- Upper of two parallel plates, 54 mm apart, that hold a spraying drone's six arms and four legs. Datum: body centre; x right, y forward.
- Arm clamps under it, every 60° from +x: M4 screws at 108 and 160 mm from the centre, 20 mm either side of each arm.
- Leg braces under it, centred at (±127.9, ±76): four M4 screws each, on a 29 mm square.
- An electronics deck above, on four M3 press-in standoffs at (±72, ±42).
- Plugs on a board below must be reached from above: six on a 62 mm radius, two at (0, ±66).
- Loads: 115 N of lift per arm, 814 mm out; 49 N m from each leg in a hard landing.
- The shell's wall is 180 mm from the centre along the arms, 179 mm at the flanks, and 172 mm at the tail (-y).
- Damp, under a cover. 1,000 a year.

The two plates share each arm's bending as a push and a pull, so this one can be thin. At the outer clamp screws the moment is 115 N x 654 mm = 75 N m. Over 56.5 mm between the plates' middles that makes 1.3 kN. There the plate is at least 74 mm wide; less two 4.5 mm holes, 2.5 mm sheet leaves 162 mm² or more, so about 8 MPa at most.

It is flat and full of holes, which suits laser cutting from 6061-T6 with no tool to pay for.

The middle is open, 144 x 192 mm with 10 mm corners, so a hand reaches every plug once the deck is off. The outline draws in to 152 mm between the arms, and 41 mm square ears reach out over the leg braces, so all four screws of each have metal under their heads. The standoffs press into 4.2 mm holes.

CAD program (FreeCAD, mm):

```python
"""Ring plate."""

import math
import FreeCAD as App
import Part
from FreeCAD import Vector

ARM_Z = 490
ARMS = range(6)
PLATE = 2.5
PLATE_R = 170
PLATE_HALF = 37
CLAMP_H = 27
CLAMP_RS = (108, 160)
CLAMP_SCREW = 20
LOWER_Z = ARM_Z - CLAMP_H - PLATE
CLINCH_M3 = 4.2
DECK_HOLES = [(x, y) for x in (-72, 72) for y in (-42, 42)]
LEG_ANGLE = 21
LEG_Y = 76
SKID_X = 296
FOAM_D = 45
SKID_Z = FOAM_D / 2
LEG_TOP = (LOWER_Z - SKID_Z) / math.cos(math.radians(LEG_ANGLE))
LEG_TOP_X = SKID_X - LEG_TOP * math.sin(math.radians(LEG_ANGLE))
SOCKET_SCREWS = [(x, y) for x in (-14.5, 14.5) for y in (-14.5, 14.5)]
SOCKET_W = 41


def turned(points, degrees):
    c, s = math.cos(math.radians(degrees)), math.sin(math.radians(degrees))
    return [(x * c - y * s, x * s + y * c) for x, y in points]


def both_sides(half):
    """An outline from its right half, anticlockwise."""
    return [*half, *((-x, y) for x, y in reversed(half) if x)]


CORNERS = [(1, -1), (-1, -1), (1, 1), (-1, 1)]  # the rear legs first
LEG_TOPS = [(sx * LEG_TOP_X, sy * LEG_Y) for sx, sy in CORNERS]
SOCKET_HOLES = [(x + dx, y + dy) for x, y in LEG_TOPS for dx, dy in SOCKET_SCREWS]
CLAMP_HOLES = [p for k in ARMS for p in turned([(r, s * CLAMP_SCREW) for r in CLAMP_RS for s in (-1, 1)], 60 * k)]


def rounded_plate(points, radius):
    """A plate with this outline, its upright edges rounded."""
    corners = [Vector(x, y, 0) for x, y in points]
    solid = Part.Face(Part.makePolygon(corners + corners[:1])).extrude(Vector(0, 0, PLATE))
    return solid.makeFillet(radius, [e for e in solid.Edges if e.BoundBox.ZLength > PLATE / 2])


def plate_outline(bay_r, bay_half):
    points = [p for k in ARMS for p in (*turned([(PLATE_R, -PLATE_HALF), (PLATE_R, PLATE_HALF)], 60 * k), *turned([(bay_r, -bay_half), (bay_r, bay_half)], 60 * k + 30))]
    return rounded_plate(points, 6)


def holes(points, radius):
    return [Part.makeCylinder(radius, PLATE, Vector(x, y, 0)) for x, y in points]


drilled = True

# ears over the leg braces
h = SOCKET_W / 2
ears = [rounded_plate([(x - h, y - h), (x + h, y - h), (x + h, y + h), (x - h, y + h)], 6) for x, y in LEG_TOPS]
plate = plate_outline(152, 28).multiFuse(ears).removeSplitter()

opening = rounded_plate(both_sides([(34, -96), (72, -20), (72, 20), (34, 96)]), 10)
plate = plate.cut(opening)
plate = plate.cut(holes(CLAMP_HOLES + SOCKET_HOLES, 2.25))
if drilled:
    plate = plate.cut(holes(DECK_HOLES, CLINCH_M3 / 2))

result = plate
Part.show(result)
```
